- Side plate that holds a quadcopter's flight camera at a chosen tilt and stiffens the metal hoop behind it.
- Datum: camera pivot, x forward, z up, in mm.
- Camera: M2 screw at the pivot and a locking M2 screw 9.6 directly above it when level; tilt 15 to 50 degrees up. Other cameras have screws lower down.
- Metal hoop on the inner face, with M3 screws at (-20.9, 8.3), (1.6, 23.2) and (-13.4, -19.4).
- A tilting rail is squeezed against the outer face by the first two of these screws.
- A platform passes over the top edge. At its lowest, its underside is 1.4 above the line joining those two screws, from 3.9 to 22.5 along it.
- To change the camera, this part swings forward about the lowest screw.
- Crashes, vibration.
- 1,000 a year for both sides.

A flat plate does everything asked here: it is a friction face for the rail, a mount for the camera and a web across the hoop. Carbon sheet of 2 mm is stiff and light for that, and routing gives the slots. With no countersinks, the same part serves left and right.

The locking screw runs in an arc slot of 9.6 mm radius about the pivot. The slot covers 29 to 209 degrees, and the screw needs 105 to 140, so the tilt range lies well inside it. Two short straight slots below the pivot suit other cameras. All are 2.3 mm wide for M2.

Three 3.2 mm holes match the hoop's screws. Between the upper two, the edge dips to 0.9 mm above their line, which clears the lowered platform by about 0.4 mm at the closest. The outline is about 39 x 50 mm, with a rounded lower end about which the plate swings.

CAD program (build123d, mm):

```python
"""Cheek. x runs forward and y up, the brief's z. The brief's datum, the camera pivot, lies at CAMERA_PIVOT, not at the origin."""

import math
from build123d import *

def polar(radius, angle, about=(0, 0)):
    return about[0] + radius * math.cos(math.radians(angle)), about[1] + radius * math.sin(math.radians(angle))


PLATE_T = 2
M3_CLEAR = 3.2
HINGE = (41.5, 37.5)
PLATFORM_ANGLE = 33.5
CLAMP_RADIUS = 27
CROWN = polar(CLAMP_RADIUS, PLATFORM_ANGLE, HINGE)
CHIN = (49, 9.8)
LUG_R, CROWN_R = 3.4, 3.7


def on_slope(along, above):
    """A place given by its distance along the line from HINGE to CROWN and its height above that line."""
    return polar(above, PLATFORM_ANGLE + 90, polar(along, PLATFORM_ANGLE, HINGE))


CHEEK_OUTLINE = [
    (*CHIN, 4), (66.3, 11, 3.2), (74, 46.7, 3), (*CROWN, CROWN_R), (*on_slope(22.3, 2.1), -1.2), (*on_slope(4.2, 2.1), -1.2),
    (*HINGE, LUG_R), (44.6, 33.3, -1.5), (50.9, 16.2, -1.3)]
CAMERA_PIVOT, PIVOT_D = (62.4, 29.2), 2.8
SLOT_ANGLE, LOCK_SLOT_R, CAMERA_SLOT_W, CAMERA_SLOT_L = 29, 9.6, 2.3, 7.3  # for the camera's M2 side screws
CAMERA_SLOTS = [(-2.7, -6.5), (-2.7, -10.5)]


def profile(rounds):
    """The sketch inside an outline: its rounds, joined by their common tangents."""
    runs = []
    for (xa, ya, ra), (xb, yb, rb) in zip(rounds, rounds[1:] + rounds[:1]):
        lean = math.asin(round((ra - rb) / math.hypot(xb - xa, yb - ya), 9))
        outward = math.degrees(math.atan2(yb - ya, xb - xa) + lean) - 90
        runs.append((polar(ra, outward, (xa, ya)), polar(rb, outward, (xb, yb)), outward))
    with BuildSketch() as sketch:
        with BuildLine():
            for (_, _, radius), (_, arrive, before), (leave, end, _) in zip(rounds, runs[-1:] + runs, runs):
                if radius:
                    TangentArc(arrive, leave, tangent=polar(1, before + 90))
                if math.dist(leave, end) > 1e-6:
                    Line(leave, end)
        make_face()
    return sketch.sketch


with BuildPart() as cheek:
    with BuildSketch():
        add(profile(CHEEK_OUTLINE))
        SlotArc(CenterArc(CAMERA_PIVOT, LOCK_SLOT_R, SLOT_ANGLE, 180, mode=Mode.PRIVATE), CAMERA_SLOT_W, mode=Mode.SUBTRACT)
        with Locations(Location(CAMERA_PIVOT, SLOT_ANGLE)), Locations(*CAMERA_SLOTS):
            SlotOverall(CAMERA_SLOT_L, CAMERA_SLOT_W, mode=Mode.SUBTRACT)
    extrude(amount=PLATE_T)
    with Locations(CAMERA_PIVOT):
        Hole(PIVOT_D / 2)
    with Locations(HINGE, CROWN, CHIN):
        Hole(M3_CLEAR / 2)

result = cheek.part
```
